This part guards the left track of a small indoor robot and carries all its wheels. Datum: floor level, midway between the four axles; x left, y back, z up.

- Track: 24 mm wide, centred on x 37, 16.5 mm outer radius at the ends.
- Drive axle at y -40, idler at y 40, both z 16.5. The drive wheel ends in a 5 mm journal reaching x 52.2. The idler turns on a 3 x 32 mm pin, covered by a glued cap, 16.9 mm across and 1.5 mm thick, which sits at x 53.2.
- Three 3 x 31 mm road wheel pins: y -17, 0, 17, z 9.8.
- Motor holder: 15 x 13 mm sleeve on the drive axle, flange on a face at x 19, two 2 mm screws 8.6 mm above and below.
- Battery box: side at x 20.8, from y -27.8 back.
- Head: arches over at 24.15 mm from the line x 37, z 16.5. It has 3 mm pegs at (37, -24) and (37, 13), and screw holes at (16, 1) and (16, 26), z 35.4.

Track pull is 5 N an axle; a child may pull with 50 N. Stay within x 70. We need 50,000 a year.

Five wheels must stay in line while a child tugs at the outside, so guard and wheel carrier are one ABS moulding, with slides for the sides. The hood has a 24 mm radius and a 2.5 mm wall, and leaves 0.15 mm under the head. Its tunnel is 28 mm wide, 2 mm clear of the track on each side and 1.5 mm at the ribs that hold the pins.

The drive wheel's journal slides up a slot into a half-round seat, which takes weight and track pull and lets the wheel go in from below. The road wheels' pins enter blind holes from the inner side, where the battery box then traps them. The idler's pin goes in from outside, last, to draw the track taut. Beside the battery the inner wall steps back to x 21.

Two holes take the head's pegs, and two lugs 2 mm thick take the screws. A 50 N pull on the crown acts about 20 mm outboard of them and bends them too, which is to be tested. The skirts end 2.2 mm above the floor.

The model, in FreeCAD:

```python
"""Left fender."""

import math
import FreeCAD as App
import Part
from FreeCAD import Vector

DRAFT = 0.7  # degrees, on hidden walls, posts and bores
WALL = 2
PILOT = 1.6
CLEAR = 2.3
AXLE_Y, AXLE_Z, TRACK_X = 40, 16.5, 37
FLOOR_Z = 35.4
FENDER_SCREWS = [(16, 1), (16, 26), (-16, 1), (-16, 26)]
PEGS_Y = (-24, 13)
PEG_D = 3
HOOD_R, FENDER_IN, FENDER_OUT, HOOD_WALL = 24, 19, 55, 2.5
RING_R, PANEL_X, PANEL_TOP = 14.3, 53.2, 30.2
FRONT_DISH_R, REAR_DISH_R, DISH_MOUTH_R = 7.4, 8.6, 10.4
FIN = [(-14.5, 9.2), (-7.6, 19.5), (15.8, 19.5), (15.8, 9.2)]  # y, z
FIN_H = 1.9
BAY_X, BAY_FRONT, TUNNEL = 21, -28, (23, 51)  # the inner wall steps back beside the battery; room for the track
LUG_Z = FLOOR_Z - WALL
PIN_D = 3
SEAT_RIB_X, SEAT_FLOOR_X, JOURNAL_D = 13.5, 52.2, 5  # ribs in the tunnel, from its middle, with seats for the road wheels' pins and the drive wheel's journal
TRACK_IN_R = 14.2
ROAD_R, ROAD_YS = 7.5, (-17, 0, 17)  # three road wheels a side bear on the track's lower run
ROAD_Z = AXLE_Z - TRACK_IN_R + ROAD_R
BARREL_SCREW_R = 8.6
MOTOR_X = 33.6
MOTOR_W = 12
MOTOR_H = 10
CRADLE_WALL = 1.2
CRADLE_FLOOR = 1.5
X, Y, Z = Vector(1, 0, 0), Vector(0, 1, 0), Vector(0, 0, 1)


def slope(degrees):
    return math.tan(math.radians(degrees))


def pilot(at, along, d=PILOT, depth=7):
    """A screw's pilot hole with its lead-in; it has the size d at 2 below its mouth."""
    return turned([(d / 2 + 0.3, -0.1), *[(d / 2 + (2 - h) * slope(DRAFT), h) for h in (0.2, depth)]], at, along)


def turned(rows, at, along):
    """A solid of revolution from rows of radius and height, about an axis parallel to x."""
    rows = [(0, rows[0][1]), *rows, (0, rows[-1][1])]
    points = [at + Z * r + along * h for r, h in rows]
    return Part.Face(Part.makePolygon(points + points[:1])).revolve(at, along, 360)


def block(x0, x1, y0, y1, z0, z1):
    return Part.makeBox(abs(x1 - x0), abs(y1 - y0), abs(z1 - z0), Vector(min(x0, x1), min(y0, y1), min(z0, z1)))


def beyond(at, normal):
    """A large block on the far side of a plane."""
    box = Part.makeBox(100, 100, 100, Vector(-50, -50, 0))
    return box.transformed(App.Placement(at, App.Rotation(Z, normal)).toMatrix())


def outline(points, radii):
    """A closed wire through the points, with a radius at each corner."""
    corners = []
    for i, (p, r) in enumerate(zip(points, radii)):
        a = (points[i - 1] - p).normalize()
        b = (points[(i + 1) % len(points)] - p).normalize()
        half = a.getAngle(b) / 2
        reach = r / math.tan(half)
        middle = p + (a + b).normalize() * (r / math.sin(half) - r)
        corners.append((p + a * reach, middle, p + b * reach))
    edges = []
    for i, (start, middle, end) in enumerate(corners):
        if radii[i]:
            edges.append(Part.Arc(start, middle, end).toShape())
        edges.append(Part.LineSegment(end, corners[(i + 1) % len(corners)][0]).toShape())
    return Part.Wire(edges)


def tongue(at, along, across, radius, length, end):
    """A face with a half-round end about a point, which widens to a half width of end."""
    a, b, far = at + across * radius, at - across * radius, at + along * length
    arc = Part.Arc(a, at - along * radius, b).toShape()
    sides = Part.makePolygon([b, far - across * end, far + across * end, a])
    return Part.Face(Part.Wire([arc, *sides.Edges]))


def pad(at, along, across, width, depth, length, radius, draft):
    """A rib, pad or pocket: width (along across) by depth at its start, which narrows by the draft."""
    other = along.cross(across)
    wires = []
    for h in (0, length):
        less = h * slope(draft)
        w, d = width / 2 - less, depth / 2 - less
        points = [at + along * h + across * u + other * v for u, v in ((-w, -d), (w, -d), (w, d), (-w, d))]
        wires.append(outline(points, [radius - less if radius else 0] * 4))
    return Part.makeLoft(wires, True, True)


def hood(radius, half, edge=0):
    """The fender's crown above the axles: a barrel with ball ends, between two upright planes."""
    def at(x, z):
        return Vector(TRACK_X + x, 0, z)

    across = half - edge
    up = math.sqrt((radius - edge) ** 2 - across ** 2)
    turn = math.atan2(up, across)
    left, right = [at(way * radius * math.cos(turn), radius * math.sin(turn)) for way in (-1, 1)]
    curves = [Part.LineSegment(at(-half, 0), at(half, 0)), Part.LineSegment(at(half, 0), at(half, up))]
    if edge:
        x, z = across + edge * math.cos(turn / 2), up + edge * math.sin(turn / 2)
        curves.append(Part.Arc(at(half, up), at(x, z), right))
    curves.append(Part.Arc(right, at(0, radius), left))
    if edge:
        curves.append(Part.Arc(left, at(-x, z), at(-half, up)))
    curves.append(Part.LineSegment(at(-half, up), at(-half, 0)))
    face = Part.Face(Part.Wire([c.toShape() for c in curves]))
    front, back = Vector(0, -AXLE_Y, AXLE_Z), Vector(0, AXLE_Y, AXLE_Z)
    barrel = face.translated(front).extrude(Y * (2 * AXLE_Y))
    balls = [face.translated(front).revolve(front, X, 90), face.translated(back).revolve(back, -X, 90)]
    return barrel.fuse(balls).removeSplitter()


def tunnel(grow=0):
    """The room for track and wheels in a fender, open to the floor."""
    radius = HOOD_R - HOOD_WALL + grow
    room = hood(radius, TUNNEL[1] + 2 - TRACK_X).fuse(block(TUNNEL[0] - 2, TUNNEL[1] + 2, -70, 70, -5, AXLE_Z)).removeSplitter()
    top = AXLE_Z + HOOD_R
    return room.common(pad(Vector(TRACK_X, 0, top), -Z, X, TUNNEL[1] - TUNNEL[0] - 0.1 + 2 * grow, 150, top + 5, 0, -0.55))


def motor_sleeve(grow):
    """The outside of the motor cradle's sleeve, grown by so much."""
    size = 0.6 + 2 * (CRADLE_WALL + grow)
    return pad(Vector(FENDER_IN - 0.5, 0, 0), X, Y, MOTOR_W + size, MOTOR_H + size, MOTOR_X + CRADLE_FLOOR - FENDER_IN + 0.5, 1.5 + grow, 0.55)


def ring_bevel(x, way, end):
    """Thins a ring's rim to one wall on the track's side, where it shows under the hood's lip."""
    axle = Vector(x, end * AXLE_Y, AXLE_Z)
    bevel = Part.makeCylinder(RING_R + 1, WALL + 1, axle - way, way).cut(turned([(RING_R - 3, -1.5), (RING_R - 0.7, WALL)], axle, way))
    return bevel.common(block(0, 60, end * AXLE_Y, end * 70, 0, AXLE_Z))


def seat_ribs():
    """Flat ribs up the tunnel's walls; they lengthen the seats of the road wheels' pins and the drive wheel's journal"""
    low = AXLE_Z - RING_R + 1
    ribs = [pad(Vector(TRACK_X + way * (SEAT_RIB_X + 0.85), y, low), Z, X, 1.5, 6, 33, 0, -0.55) for y in ROAD_YS for way in (1, -1)]
    return ribs + [pad(Vector(TRACK_X + SEAT_RIB_X + 0.85, -AXLE_Y, low + 1), Z, X, 1.5, JOURNAL_D + 4, 32, 0, -0.55)]


def journal_slot():
    """The drive wheel's outer bearing: its journal slides up this slot into a half-round seat, which takes the load and the track's pull"""
    radius = JOURNAL_D / 2 + 0.1
    slot = tongue(Vector(TRACK_X + SEAT_RIB_X - 1, -AXLE_Y, AXLE_Z), -Z, Y, radius, AXLE_Z, radius + 0.6).extrude(X * 5)
    return slot.cut(beyond(Vector(SEAT_FLOOR_X + 0.2, 0, AXLE_Z), Vector(1, 0, slope(0.55))))


def road_pin_holes():
    return [turned([(PIN_D / 2 + 0.4, -0.1), (PIN_D / 2, 0.3), (PIN_D / 2, SEAT_FLOOR_X - BAY_X)], Vector(BAY_X, y, ROAD_Z), X) for y in ROAD_YS]


ribs = [rib.common(tunnel(0.5)) for rib in seat_ribs()]
front, rear = Vector(0, -AXLE_Y, AXLE_Z), Vector(0, AXLE_Y, AXLE_Z)

body = hood(HOOD_R, FENDER_OUT - TRACK_X, 1.3)
a, b = front + X * FENDER_IN, rear + X * FENDER_IN
rings = Part.Wire([
    Part.Arc(a - Z * RING_R, a - Y * RING_R, a + Z * RING_R).toShape(),
    Part.LineSegment(a + Z * RING_R, b + Z * RING_R).toShape(),
    Part.Arc(b + Z * RING_R, b + Y * RING_R, b - Z * RING_R).toShape(),
    Part.LineSegment(b - Z * RING_R, a - Z * RING_R).toShape(),
])
body = body.fuse(Part.Face(rings).extrude(X * (FENDER_OUT - FENDER_IN))).removeSplitter()
body = body.makeFillet(0.6, [e for e in body.Edges if e.BoundBox.XLength < 0.01 and e.BoundBox.ZMin < AXLE_Z - 5])
body = body.cut(tunnel())
body = body.cut([ring_bevel(TUNNEL[0], -X, -1), ring_bevel(TUNNEL[1], X, -1), ring_bevel(TUNNEL[1], X, 1)])

# the sunk panel between the rings
w = AXLE_Y - 8.3
lip = outline([Vector(PANEL_X, y, z) for y, z in ((-w, PANEL_TOP - 12), (w, PANEL_TOP - 12), (w, PANEL_TOP), (-w, PANEL_TOP))], [0.6] * 4)
panel = block(PANEL_X, PANEL_X + 3, 2 - AXLE_Y, AXLE_Y - 2, 0, PANEL_TOP - 3.5)
panel = panel.fuse(Part.Face(lip).extrude(X * 3)).removeSplitter()
panel = panel.cut([Part.makeCylinder(RING_R + 0.15, 3, axle + X * PANEL_X, X) for axle in (front, rear)])
body = body.cut(panel)

foot = outline([Vector(PANEL_X - 0.2, y, z) for y, z in FIN], [0, 4, 0, 0])
tip = outline([Vector(PANEL_X + FIN_H, y + dy, z + dz) for (y, z), (dy, dz) in zip(FIN, [(3.2, 0.7), (2.4, -0.7), (0, -0.7), (0, 0.7)])], [0, 2.5, 0, 0])
fin = Part.makeLoft([foot, tip], True, True)
fin = fin.cut(beyond(Vector(PANEL_X, FIN[2][0] - 0.3, 0), Vector(FIN[2][0] - FIN[0][0] - 3, FIN_H - 0.1, 0)))
body = body.fuse(fin).removeSplitter()

body = body.cut(turned([(FRONT_DISH_R, PANEL_X + 0.3), (FRONT_DISH_R + 1, FENDER_OUT - 0.5), (DISH_MOUTH_R, FENDER_OUT + 0.02)], front, X))
body = body.cut(turned([(REAR_DISH_R, PANEL_X), (REAR_DISH_R + 0.05, FENDER_OUT - 0.8), (DISH_MOUTH_R + 0.5, FENDER_OUT + 0.02)], rear, X))
body = body.cut(block(FENDER_IN - 1, BAY_X, BAY_FRONT, 70, 0, 40))
body = body.cut(motor_sleeve(0.1).common(block(0, TRACK_X - 10, -20, 20, -20, 20)).translated(front))
body = body.cut([pilot(front + Vector(FENDER_IN, 0, up * BARREL_SCREW_R), X, depth=5) for up in (1, -1)])
body = body.cut(Part.makeCylinder(PIN_D / 2, 36, rear + X * (BAY_X - 1), X))
body = body.fuse(ribs).removeSplitter()
body = body.cut([journal_slot(), *road_pin_holes()])

root = TUNNEL[0] - 0.4 - FENDER_SCREWS[0][0]
lugs = []
for x, y in FENDER_SCREWS[:2]:
    at = Vector(x, y, LUG_Z)
    lug = tongue(at, X, Y, 3, root, 8).extrude(Z * WALL)
    lugs.append(lug.cut(Part.makeCylinder(CLEAR / 2, WALL, at)))
body = body.fuse(lugs).removeSplitter()
body = body.cut([Part.makeCylinder((PEG_D + 0.4) / 2, 9, Vector(TRACK_X, y, FLOOR_Z)) for y in PEGS_Y])

result = body
Part.show(result)
```
